- Turns steady rotation into 45° steps of a turret, one per turn, and locks it for at least 72° of each turn.
- Turret: eight radial rollers, 30 mm in diameter, working from 55.5 to 71.5 mm from its axis; their heads reach 73.8 mm. Its body has a 55 mm radius.
- The axes cross at 90°, 110 mm apart. This distance can be trimmed by 0.5 mm to remove play.
- Shaft: 45 mm, key 14 x 9 mm, clamped endwise by a shoulder and a nut. Room along the shaft 92 mm.
- Must enter through an opening of 108 x 136 mm.
- 150 rpm, splash oil, 4.2 kN on one roller. Stops within ±30 arcseconds.
- No machine for grinding such a flank after hardening is at hand.
- 600 a year.

Trimming the shaft distance removes play only if the rib is tapered, so the cam is globoidal. In dwell its rib fills the space between two rollers, from about 15 mm thick at the crest to 27 mm at their tips.

The step takes 270° on a modified sine curve and leaves 90° of rest. The steepest pressure angle is about 29°, at the roller tip. At mid-step the middle roller changes flanks in a groove 0.4 mm wider than itself, while its neighbours bear out to 40.5 mm from the middle. Hence the width of 84 mm.

4.2 kN presses the flank at about 820 MPa, which calls for a hard surface. With no grinding to correct distortion, I mill 31CrMoV9 on five axes and nitride it, then lap the dwell flanks and polish the track.

The waist is 70 mm in diameter and leaves nearly 8 mm over the keyway's corners.

The model, in CadQuery:

```python
"""Cam. The dwell and the keyway face +x."""

import cadquery as cq
from math import atan, atan2, copysign, cos, degrees, hypot, pi, radians, sin

CENTRES = 110
CHAMFER = 1
BREAK = 0.5
STATIONS, INDEX_PERIOD = 8, 270
STEP = 360 / STATIONS
CAM_D, CAM_W, CAM_BORE = 120, 84, 45
CREST_R, ROOT_R = 57.5, 75  # about the output axis
RIB_END, BLEND = 225, 20  # degrees of the cam; the flanks are nitrided, lapped in dwell and polished, not ground
EASE = 0.4  # at mid-step the outer two rollers bear, while the middle one changes flanks in a groove this much wider
ROLLER_D = 30
STUD_SEAT = 53.5
CAM_KEY = (14, 9, 56, 5.5, 3.8)


def motion(turn):
    """Modified sine: the output's angle and speed ratio, with the cam turned so far from mid-dwell."""
    t = min(max((abs(turn) - 180) / INDEX_PERIOD + 0.5, 0), 1)
    u = pi * min(t, 1 - t)
    if u < pi / 8:
        rise, speed = u - sin(4 * u) / 4, 1 - cos(4 * u)
    else:
        rise, speed = 2 + u - 9 / 4 * sin((pi + 4 * u) / 3), 1 - 3 * cos((pi + 4 * u) / 3)
    angle = STEP * rise / (4 + pi)
    return copysign(angle if t < 0.5 else STEP - angle, turn), speed * pi / (4 + pi) * STEP / INDEX_PERIOD


def flank(at, reach, side):
    """Radius and height at which a roller, so far from the output axis, touches the rib in the cam's section at this angle."""
    turn = at
    for _ in range(12):
        leaving = (abs(turn) - 180) / BLEND - side * copysign(0.5, at)
        roller = ROLLER_D / 2 + EASE * sin(pi / 2 * min(max(leaving, 0), 1)) ** 2
        angle, ratio = motion(turn)
        arm = radians(angle + side * STEP / 2)
        pressure = atan(reach * ratio / (CENTRES - reach * cos(arm)))
        across, ahead = side * roller * cos(pressure), side * roller * sin(pressure)
        out = CENTRES - reach * cos(arm) - across * sin(arm)
        turn = at - degrees(atan2(ahead, out))
    return hypot(out, ahead), reach * sin(arm) - across * cos(arm)


def waisted_drum(waist_r):
    profile = (
        cq.Sketch()
        .push([(CAM_D / 4, 0)])
        .rect(CAM_D / 2, CAM_W)
        .reset()
        .push([(CENTRES, 0)])
        .circle(waist_r, mode="s")
        .reset()
    )
    return cq.Workplane("XZ").placeSketch(profile).revolve(360, (0, 0, 0), (0, 1, 0))


sections = []
for at in range(-RIB_END, RIB_END + 1, 5):
    low, high = ([flank(at, STUD_SEAT + (ROOT_R - STUD_SEAT + 1) * k / 4, side) for k in range(5)] for side in (-1, 1))
    a = radians(at)
    sections.append(
        cq.Workplane(cq.Plane((0, 0, 0), (cos(a), sin(a), 0), (sin(a), -cos(a), 0)))
        .spline(low, parameters=list(range(5)))
        .lineTo(CAM_BORE / 2, (low[-1][1] + high[-1][1]) / 2)
        .lineTo(*high[-1])
        .spline(high[::-1], parameters=list(range(5)))
        .close()
        .val()
    )

cam = (
    cq.Workplane(obj=cq.Solid.makeLoft(sections))
    .intersect(waisted_drum(CREST_R))
    .union(waisted_drum(ROOT_R))
)
cam = (
    cam.faces("%BSPLINE")
    .edges()
    .filter(lambda edge: all(hypot(v.X, v.Y) > CENTRES - CREST_R for v in edge.Vertices()))
    .chamfer(BREAK)
)
cam = cam.faces(">Z").workplane(origin=(0, 0, 0)).hole(CAM_BORE)
cam = cam.faces("|Z").edges(cq.selectors.RadiusNthSelector(0)).chamfer(CHAMFER)
cam = cam.cut(
    cq.Workplane("XY").box(CAM_BORE / 2 + CAM_KEY[4], CAM_KEY[0], CAM_W, centered=(False, True, True))
)

result = cam
```
